An operator turns this piece with an 8 mm hexagon key to push a clamping slide in and draw it back out. All positions are distances from the station's centre, along the screw's axis.

- Slide's thrust face: 43 open, 38.5 clamped, 37 fully in. Its T-slot is 11 mm wide and 2.5 mm high, behind lips 2 mm thick with an 8 mm throat.
- Housing: 14.5 mm hole from 41.5 to 50.5; M16 x 1.5 thread from 53.7 to 66.5, where the outer face lies.
- A fixed stop plate fills 50.5 to 53.54, with an 11 mm notch round the axis. It must stop the screw at both ends of travel.
- Fully in, the screw is flush with the outer face, as a sign that nothing is gripped. Open, it stays within 73.5.
- Torque: 15 Nm rated, 25 Nm at most, either way; thrust up to 17.5 kN.
- Greased, near coolant.
- Quantity: 600 a year.

Both stops and the slide's coupling have to sit on one turned piece. It is 42CrMo4, threaded, with a broached socket, then hardened, tempered and phosphated.

The end is a button 10.5 mm across and 2.2 mm long, which pushes with its face and pulls behind the slide's lips. Its 7 mm neck carries the thrust: 17,500 N / 38.5 mm² = 455 MPa.

Next comes a 14 mm collar, which passes the 14.5 mm hole but not the 11 mm notch. The 10 mm waist behind it is 9.04 mm long: the plate's 3.04 mm plus 6 mm of travel. The collar stops the screw when open and the thread's shoulder when fully in, so the key's torque at a stop never reaches the neck. Neck and waist have 0.5 mm corner radii against cracking.

A length of 29.5 mm brings the outer end flush at 66.5 when fully in, and to 72.5 when open. The socket is 8 mm deep, with a deeper pilot hole as chip room for the broach.

The part in build123d (millimetres):

```python
"""Clamping screw. The button's thrust face at z = 0."""

from math import radians, tan
from build123d import *

BREAK = 0.5  # chamfer at edges and mouths
SCREW_D, SCREW_PITCH, SCREW_CHAMFER = 16, 1.5, 1.5
SCREW_L, SCREW_LEAD = 29.5, 1
KEY = 8
KEY_DEPTH, PILOT_D, PILOT_DEPTH = 8, 8.1, 9.5
BUTTON_D, BUTTON_L, NECK_D = 10.5, 2.2, 7  # pushes the slide and draws it back
COLLAR_D, COLLAR_Z, COLLAR_L, WAIST_D = 14, 5, 2.5, 10  # take the key's full torque at the open stop
ROOT_R = 0.5  # in the corners of neck and waist
TURNS, SPARE_TURNS = 3, 1  # from open to clamped, and on to the stop: a screw that goes in flush has gripped no stud
OPENING, RESERVE = TURNS * SCREW_PITCH, SPARE_TURNS * SCREW_PITCH
PLATE_T = 3.04
DRILL_POINT = 140
WAIST_Z = COLLAR_Z + COLLAR_L
SHOULDER = WAIST_Z + OPENING + PLATE_T + RESERVE
NECKS = [(NECK_D, BUTTON_L, COLLAR_Z), (WAIST_D, WAIST_Z, SHOULDER)]
UP = (Align.CENTER, Align.CENTER, Align.MIN)


def hole(*steps, lead=BREAK, point=False):
    """The room of a hole below z = 0: (diameter, depth) steps, a chamfered mouth, a flat or pointed end."""
    r = steps[0][0] / 2
    outline, top = [(0, 0)] + [(r + lead, 0)] * bool(lead), lead
    for d, depth in steps:
        outline += [(d / 2, -top), (d / 2, -depth)]
        top = depth
    tip = steps[-1][0] / 2 / tan(radians(DRILL_POINT / 2)) if point else 0
    with BuildPart(mode=Mode.PRIVATE) as room:
        with BuildSketch(Plane.XZ):
            Polygon(*outline, (0, -top - tip), align=None)
        revolve()
    return room.part


with BuildPart() as screw:
    with Locations((0, 0, SHOULDER)):
        Cylinder(SCREW_D / 2, SCREW_L - SHOULDER, align=UP)
    chamfer(screw.edges().sort_by(Axis.Z)[-1], SCREW_CHAMFER)
    chamfer(screw.edges().sort_by(Axis.Z)[0], SCREW_LEAD)
    for d, start in ((COLLAR_D, COLLAR_Z), (BUTTON_D, 0)):
        with Locations((0, 0, start)):
            Cylinder(d / 2, SHOULDER - start, align=UP)
        chamfer(screw.edges().sort_by(Axis.Z)[0], BREAK)
    with BuildSketch(Plane.XZ):
        for d, start, end in NECKS:
            with Locations((d / 2, start)):
                RectangleRounded(SCREW_D, end - start, ROOT_R, align=Align.MIN)
    revolve(mode=Mode.SUBTRACT)
    pilot = hole((PILOT_D, PILOT_DEPTH), point=True)
    with Locations((0, 0, SCREW_L)):
        add(pilot, mode=Mode.SUBTRACT)
    with BuildSketch(Plane.XY.offset(SCREW_L)):
        RegularPolygon(KEY / 2, 6, major_radius=False)
    extrude(amount=-KEY_DEPTH, mode=Mode.SUBTRACT)

result = screw.part
```
